One part must line up motor and gears in a joint actuator: it carries the stator outside and the ring gear inside. z is measured from the output face, angles from +x.

- Housing: flat hub at z = 9.8, 60.6 mm across; outside it there is room down to z = 4.8.
- Main bearing: 47 mm across, standing up to z = 11. This seat centres on it and clamps its outer ring through a shim, drawn 0.2 mm thick and picked from 0.1 to 0.36 mm to suit each bearing's width.
- Stator: bore 66.6 mm, z = 9 to 19, with a key 4.8 mm across centred at radius 35.3, 80°.
- Ring gear: pilot 58.98 mm, face at z = 12.5; reacts 19.6 N m. Its bore in this seat is true to the bearing's bore within 0.02 mm; the pilots' play comes on top, and the ring's teeth are thinned for it.
- Gear cover: pilot 63.98 mm, from z = 17.5.
- Eight M2.5 screws pass through on a 54 mm circle from 12.5°, and a 2.5 mm dowel at 35°.
- Planets sweep 48.5 mm, from z = 12.4.

2,000 a year, warm from the winding.

Gear backlash depends on how true the ring gear sits to the bearing. All the seats are therefore turned in one chucking, the bearing's with a tool that reaches back behind the lip. The 6061-T6 tube also leads the stator's heat to the housing.

The bore over the bearing is 47.02 mm. A lip at z = 11.18 meets the shim 0.02 mm before the foot would touch the housing, so the screws clamp the bearing for certain. The dowel runs in a slot 2.53 mm wide and 2.7 mm long, along the radius. It sets the angle and leaves the centring to the bearing.

The floor is 2.7 mm thick under the ring gear. Above it a 1.3 mm wall stands between the gear cover's pilot and the stator. The stack starts below the foot, so a skirt reaches down round the hub to carry its shoulder, 68.2 mm across. A round groove 0.5 mm deep takes the stator's key.

The model, in CadQuery:

```python
"""Stator seat. Centres on the main bearing and clamps its outer ring; it carries the stator outside, and ring gear and gear cover inside."""

import cadquery as cq
from math import cos, hypot, radians, sin

LEAD_IN = 0.3
BREAK = 0.2
MOUNT_COUNT = 8
MOUNT_ANGLE = 12.5
RING_PCD = 54  # 8 x M2.5 from the front, through stator seat and ring gear into the gear cover
CLEARANCE = {2: 2.2, 2.5: 2.7}
SLIP, SNUG = 0.04, 0.02  # on the diameter: play of a pilot, and of one that centres gears or bearings
TIGHT = 0.01
MAIN_BEARING = (35, 47, 7)  # 6807, 4.0 kN static; clamped on both rings
MAIN_Z = 4
MAIN_TOP = MAIN_Z + MAIN_BEARING[2]
SHIM_T, NIP = 0.2, 0.02  # a shim behind each ring of the main bearing, picked in steps of 0.02 to stand so much proud
CLAMP_Z = MAIN_TOP + SHIM_T - NIP
FLOOR_Z = 9.8
PEG_D = 2.5
PEG_ANGLE = 35
PEG_SLOT = 2.7  # the stator seat takes it in a radial slot, so that the main bearing alone centres the seat
RING_Z = 12.5
RING_D = 59
GEAR_ROOM_D = 49.8
GEAR_ROOM_Z = 12
SEAT_LIP_D, SEAT_STEP_Z, SEAT_BORE_D = 43, 13.7, 64
SKIRT_ID, SKIRT_D, SKIRT_Z = 64.6, 68.2, 7.4  # shoulder under the stack
STATOR_ID = 66.6
SHEET_T, SHEETS, STACK_Z = 0.2, 50, 9  # thin sheet for 1.2 kHz
STACK = SHEET_T * SHEETS
STACK_TOP = STACK_Z + STACK
KEY_D = 5
KEY_DEPTH = 0.5
KEY_ANGLE = 80


def polar(r, angle):
    return r * cos(radians(angle)), r * sin(radians(angle))


def on_circle(d, angles):
    return [polar(d / 2, a) for a in angles]


def around(count, first=0):
    return [first + k * 360 / count for k in range(count)]


RING_SPOTS = on_circle(RING_PCD, around(MOUNT_COUNT, MOUNT_ANGLE))
PEG_SPOT = polar(RING_PCD / 2, PEG_ANGLE)
KEY_SPOT = polar((STATOR_ID + KEY_D) / 2 - KEY_DEPTH, KEY_ANGLE)
SEAT = [(SEAT_LIP_D, CLAMP_Z), (MAIN_BEARING[1] + SNUG, CLAMP_Z), (MAIN_BEARING[1] + SNUG, FLOOR_Z, LEAD_IN), (SKIRT_ID, FLOOR_Z), (SKIRT_ID, SKIRT_Z),
        (SKIRT_D, SKIRT_Z), (SKIRT_D, STACK_Z), (STATOR_ID - SLIP, STACK_Z), (STATOR_ID - SLIP, STACK_TOP + LEAD_IN, LEAD_IN),
        (SEAT_BORE_D, STACK_TOP + LEAD_IN, LEAD_IN), (SEAT_BORE_D, SEAT_STEP_Z), (RING_D, SEAT_STEP_Z, BREAK), (RING_D, RING_Z),
        (GEAR_ROOM_D, RING_Z), (GEAR_ROOM_D, GEAR_ROOM_Z), (SEAT_LIP_D, GEAR_ROOM_Z)]


def chamfered(corners):
    """The (radius, z) points of a half section, with its chamfers cut."""
    points = []
    for k, (d, z, *cut) in enumerate(corners):
        for other in (corners[k - 1], corners[(k + 1) % len(corners)]) if cut else ():
            share = cut[0] / hypot((other[0] - d) / 2, other[1] - z)
            points.append((d / 2 + share * (other[0] - d) / 2, z + share * (other[1] - z)))
        if not cut:
            points.append((d / 2, z))
    return points


def level(z):
    return cq.Workplane("XY", origin=(0, 0, z))


key = level(STACK_Z).pushPoints([KEY_SPOT]).circle(KEY_D / 2).extrude(STACK + 1)
holes = level(FLOOR_Z).pushPoints(RING_SPOTS).circle(CLEARANCE[2.5] / 2).extrude(RING_Z - FLOOR_Z)
peg_slot = (
    level(FLOOR_Z)
    .pushPoints([PEG_SPOT])
    .slot2D(PEG_SLOT, PEG_D + 3 * TIGHT, PEG_ANGLE)
    .extrude(RING_Z - FLOOR_Z)
)

seat = (
    cq.Workplane("XZ")
    .polyline(chamfered(SEAT))
    .close()
    .revolve(360, (0, 0), (0, 1))
    .cut(key)
    .cut(holes)
    .cut(peg_slot)
)

result = seat
```
